A lead screw needs a hub that a plastic wheel can drive and that a load can turn against a brake. Measure from the shoulder where the screw's thread ends, away from the thread.

The screw's end is 8.9 mm in diameter with a flat 3.65 mm from the axis. A sleeve, 16.4 across, clamps you at 24 mm. The wheel turns on you with a 16.5 mm bore. Between 10.7 and 17.5 mm it has three pockets, 120 degrees apart, each ±26 degrees wide and 11.1 mm in radius; it must turn 12 degrees either way before it drives you.

One driven feature also stands between two tangs of a brake spring, at ±28 degrees, from 1.1 to 9.5 mm. The coils start at 11.1 mm radius.

You carry 1,000 N of thrust and 2.2 N m when driven; parked, 0.95 N m goes into one tang. Greased, 50,000 a year.

Every surface runs straight along the axis and the volume is high, so I press the hub from steel powder, with flat and lugs finished in the die.

The body is 16.4 mm across and 24 long, with a 9 mm bore and a flat at 3.7 mm, which slips over the screw's end. The flat takes 2.2 N m on one half of its width. With the pressure rising toward the edge, that is 2,200 x 3 / (24 x 2.55²), about 42 MPa.

Three lugs of ±14 degrees leave the wheel its 12 degrees either way. They reach to a radius of 10.8 mm, 0.3 short of the coils. They start at the thread's end and run for 17.3 mm, so the same lugs serve the tangs and the wheel's pockets. All three are alike, and any of them may go between the tangs.

The part in FreeCAD (millimetres):

```python
"""Screw hub. Sits on the screw's flat and carries the wheel, which drives its lugs.

The shoulder at the thread's end lies at z = 46; distances from it, away from the thread, run toward -z."""

import math
import FreeCAD as App
import Part
from FreeCAD import Vector

THREAD_START = 46
STUB_D = 9
STUB_FLAT = 3.7
HUB_START = 22
SEAT_D = 16.4
HUB_D = 21.6
LUGS = 3
LUG_START = 28.7
LUG_HALF = 14


def polar(r, degrees, z):
    return Vector(r * math.cos(math.radians(degrees)), r * math.sin(math.radians(degrees)), z)


def sector(z, height, r, half, count):
    """Evenly spaced sectors, each half degrees to either side of its middle."""
    solids = []
    for k in range(count):
        middle = 360 * k / count
        start, end = polar(r, middle - half, z), polar(r, middle + half, z)
        arc = Part.Arc(start, polar(r, middle, z), end).toShape()
        sides = Part.makePolygon([end, polar(r / 2, middle + half, z), polar(r / 2, middle - half, z), start])
        face = Part.Face(Part.Wire([arc] + sides.Edges))
        solids.append(face.extrude(Vector(0, 0, height)))
    return solids


def stub(z, height):
    """The screw's drive end, with its flat toward +x."""
    rod = Part.makeCylinder(STUB_D / 2, height, Vector(0, 0, z))
    flat = Part.makeBox(STUB_D, STUB_D, height, Vector(STUB_FLAT, -STUB_D / 2, z))
    return rod.cut(flat)


hub = Part.makeCylinder(SEAT_D / 2, THREAD_START - HUB_START, Vector(0, 0, HUB_START))
hub = hub.multiFuse(sector(LUG_START, THREAD_START - LUG_START, HUB_D / 2, LUG_HALF, LUGS)).removeSplitter()
hub = hub.cut(stub(HUB_START, THREAD_START - HUB_START))

result = hub
Part.show(result)
```
